- This wall joins a roller's front frame to its centre joint. Datum: machine centre line and ground; z is height.
- Roll pin: 79.95 mm diameter at z 385, entering from the engine side. It has a 5 mm fillet under a 170 × 20 mm flange and eight M16 × 40 bolts on a 132 mm circle.
- Pin load: 8.2 kN m in bending, in either direction.
- Frame sides meet the wall at 298 mm each side. The belly starts at z 275; the hood line is z 785.
- Engine deck: meets the wall at z 608 to 620.
- Hoses and leads cross in a bundle 225 mm wide, z 633 to 714. They sway and need a rubber edge.
- Sheet bulkhead: M10 bolts 240 mm each side, at z 705 and 755.
- Outdoors; 50 a year, one per machine.

The pin tries to lever its flange off the wall. Over eight bolts on a 132 mm circle, 8.2 kN m gives about 4M/(nD) = 31 kN on the worst bolt. The bolts have only the wall to grip, so it is 20 mm S355: a 40 mm bolt through the 20 mm flange fills the thread exactly.

The outline and window are laser-cut. The pin's seat is then bored to 80 mm, because a cut edge wouldn't hold a 0.05 mm fit. A 5 mm chamfer on the engine side clears the pin's fillet and lets the flange sit flat.

The hose window is 320 × 125 mm, centred at z 690, with 30 mm corners that a rubber edging can follow. It leaves about 45 mm beside the bundle but under 6 mm below it, so the lowest hoses will touch the edging as they sway. Between window and pin flange, 157 mm of solid plate remains, and the engine deck is welded there. Four M10 threads take the bulkhead.

The part in CadQuery (millimetres):

```python
"""Front joint wall."""

import math
import cadquery as cq

SIDE_T = 10
FRAME_Y = 550
PIVOT_X, PIVOT_Z = -60, 385
BODY_W = 100
THRUST_T = 3
SWING_D = 80
SWING_R = 66
SWING_FILLET = 5
WALL_T = 20
FRONT_WALL_X = PIVOT_X + BODY_W / 2 + THRUST_T
FRONT_LOW = 275
FRONT_WAIST = 785
FRONT_PLAN = [(FRONT_WALL_X, -300), (52, -FRAME_Y)]
HOSE_WINDOW = (320, 125, 30)
FRONT_WINDOW_Z = 690

BULKHEAD_BOLTS = [(y, 755) for y in (-240, 240)] + [(y, 705) for y in (-240, 240)]

# The wall ends at the inside of the bent side sheet
(x0, y0), (x1, y1) = FRONT_PLAN
FRONT_WALL_Y = -y0 - SIDE_T * (x1 - x0) / math.hypot(x1 - x0, y1 - y0)


def across(z=0):
    """Sketch y and z on the rear face of the wall; the normal points forward."""
    return cq.Workplane("YZ", origin=(FRONT_WALL_X, 0, z))


# For the hoses between the frames
w, h, r = HOSE_WINDOW
joint_window = across(FRONT_WINDOW_Z).rect(w, h).extrude(WALL_T).edges("|X").fillet(r)

result = (
    across((FRONT_LOW + FRONT_WAIST) / 2)
    .rect(2 * FRONT_WALL_Y, FRONT_WAIST - FRONT_LOW)
    .extrude(WALL_T)
    .cut(across(PIVOT_Z).circle(SWING_D / 2).extrude(WALL_T))
    .faces(">X")
    .edges("%CIRCLE")
    .chamfer(SWING_FILLET)
    .cut(joint_window)
    .cut(across(PIVOT_Z).polarArray(SWING_R, 22.5, 360, 8).circle(16 / 2).extrude(WALL_T))
    .cut(across().pushPoints(BULKHEAD_BOLTS).circle(10 / 2).extrude(WALL_T))
)
```
